This plate is the floor of a quadcopter's centre frame; a second plate lies 31 mm above it. From its centre, with the nose at -x, four arms leave at 45 degrees to the axes. Each arm's root has M3 threads 61.5 and 90.5 mm out, 12 mm either side of the arm's axis, and each arm lifts with 22 N at 325 mm. Two leg brackets slide in from the sides at y = ±64, each with a 22 mm socket that passes down through the plate at 18.5 degrees; their M3 bolts stand at x = ±15.5, y = ±50 and ±74. More M3 bolts hold a tail block at (72, ±20), a battery tray at (±46, ±12) and a nose plate at x = -58 and -74, y = ±12. A circuit board stands on four M3 posts on the axes, 21.6 mm out. Four plates are needed a year, for dry outdoor use.

The arms' lift bends the frame, but the two plates share it as a pair. At the outer screws the moment is 22 x 234.5 = 5.2 N m; over about 33 mm between the plates' middles that is 156 N in the plane of each. A 2 mm sheet of 6061-T6 is enough, and it is cut by laser and anodised.

The outline is 160 mm across, which leaves 6 mm from the outermost leg bolts to the edge. The corners are cut at 96 mm, 5.5 mm beyond the outer arm screws.

The leg sockets can't be threaded through closed holes from the side, so each gets a 23 mm slot that is open at the edge. The board's posts are pressed into 4.2 mm holes, which leaves no loose nuts under the board. A 22 mm hole below the board lets cooling air in. Windows between the arm flanges and near the middle take out mass where no bolt lands.

The model, in FreeCAD:

```python
"""Lower plate."""

import math
import FreeCAD as App
import Part
from FreeCAD import Vector

M3_CLEAR = 3.4
ARM_ANGLES = (45, 135, 225, 315)
PLATE_W = 160
FRAME_T = 2
PLATE_CORNER_R = 96  # centre to the cut corners
CLINCH_HOLE = 4.2  # for M3 self-clinching nuts and standoffs
SOCKET_START = 58
SOCKET_STEPS = ((23, 36), (28, 65), (25, 85), (27, 94))  # along the arm's root: diameter, and where it ends
FLANGE_T = 7
FLANGE_PITCH = 24
FLANGE_AT = (FLANGE_T / 2, SOCKET_STEPS[0][1] - FLANGE_T / 2)
LEG_Y = 64
BRACKET_X, BRACKET_Y = 15.5, (50, 74)
BRACKET_SOCKET_D = 22
TRAY_BOLT = (46, 12)
NOSE_BOLTS = [(x, y) for x in (-58, -74) for y in (-12, 12)]
RAIL_Y = 20
RAIL_BOLT_X = 72
PDB_PITCH = 30.5


def turned(x, y, angle):
    a = math.radians(angle)
    return x * math.cos(a) - y * math.sin(a), x * math.sin(a) + y * math.cos(a)


def corners(x, y):
    return [(x, y), (-x, y), (-x, -y), (x, -y)]


FLANGE_SCREWS = [turned(SOCKET_START + z, side * FLANGE_PITCH / 2, a) for a in ARM_ANGLES for z in FLANGE_AT for side in (-1, 1)]
BRACKET_BOLTS = [(x, side * y) for side in (-1, 1) for y in BRACKET_Y for x in (-BRACKET_X, BRACKET_X)]
FRAME_BOLTS = BRACKET_BOLTS + [(RAIL_BOLT_X, -RAIL_Y), (RAIL_BOLT_X, RAIL_Y)]
PDB_POSTS = [turned(x, y, 45) for x, y in corners(PDB_PITCH / 2, PDB_PITCH / 2)]


def round_corners(shape, radius):
    return shape.makeFillet(radius, [e for e in shape.Edges if e.BoundBox.ZLength > FRAME_T / 2])


def rounded_box(length, width, radius):
    box = Part.makeBox(length, width, FRAME_T, Vector(-length / 2, -width / 2, 0))
    return round_corners(box, radius)


def slot(centres, width):
    x, r = centres / 2, width / 2
    edges = [
        Part.LineSegment(Vector(-x, -r, 0), Vector(x, -r, 0)).toShape(),
        Part.Arc(Vector(x, -r, 0), Vector(x + r, 0, 0), Vector(x, r, 0)).toShape(),
        Part.LineSegment(Vector(x, r, 0), Vector(-x, r, 0)).toShape(),
        Part.Arc(Vector(-x, r, 0), Vector(-x - r, 0, 0), Vector(-x, -r, 0)).toShape(),
    ]
    return Part.Face(Part.Wire(edges)).extrude(Vector(0, 0, FRAME_T))


def polar(shape, radius, angles):
    moved = shape.translated(Vector(radius, 0, 0))
    return [moved.rotated(Vector(0, 0, 0), Vector(0, 0, 1), a) for a in angles]


def holes(points, radius):
    return [Part.makeCylinder(radius, FRAME_T, Vector(x, y, 0)) for x, y in points]


def centre_plate():
    cut = PLATE_CORNER_R * math.sqrt(2) - PLATE_W / 2
    points = [Vector(*turned(PLATE_W / 2, y, a), 0) for a in (0, 90, 180, 270) for y in (-cut, cut)]
    outline = Part.Face(Part.makePolygon(points + points[:1]))
    blank = round_corners(outline.extrude(Vector(0, 0, FRAME_T)), 3)
    return blank.cut(holes(corners(34, 69) + corners(69, 34), 7))  # lightening


notch = BRACKET_SOCKET_D + 1
cuts = polar(slot(PLATE_W - 2 * (LEG_Y - 1.5), notch), PLATE_W / 2, (90, 270))  # for the leg sockets
cuts.append(Part.makeCylinder(11, FRAME_T))  # cooling air
cuts += polar(rounded_box(12, 16, 4), 34, (0, 90, 180, 270))
cuts.append(rounded_box(22, 26, 4).translated(Vector(62, 0, 0)))
cuts.append(slot(24 - 12, 12).translated(Vector(-63, 0, 0)))
cuts += polar(rounded_box(18, 18, 5), SOCKET_START + sum(FLANGE_AT) / 2, ARM_ANGLES)
cuts += holes(FLANGE_SCREWS + FRAME_BOLTS + corners(*TRAY_BOLT) + NOSE_BOLTS, M3_CLEAR / 2)
cuts += holes(PDB_POSTS, CLINCH_HOLE / 2)
plate = centre_plate().cut(cuts)

result = plate
Part.show(result)
```
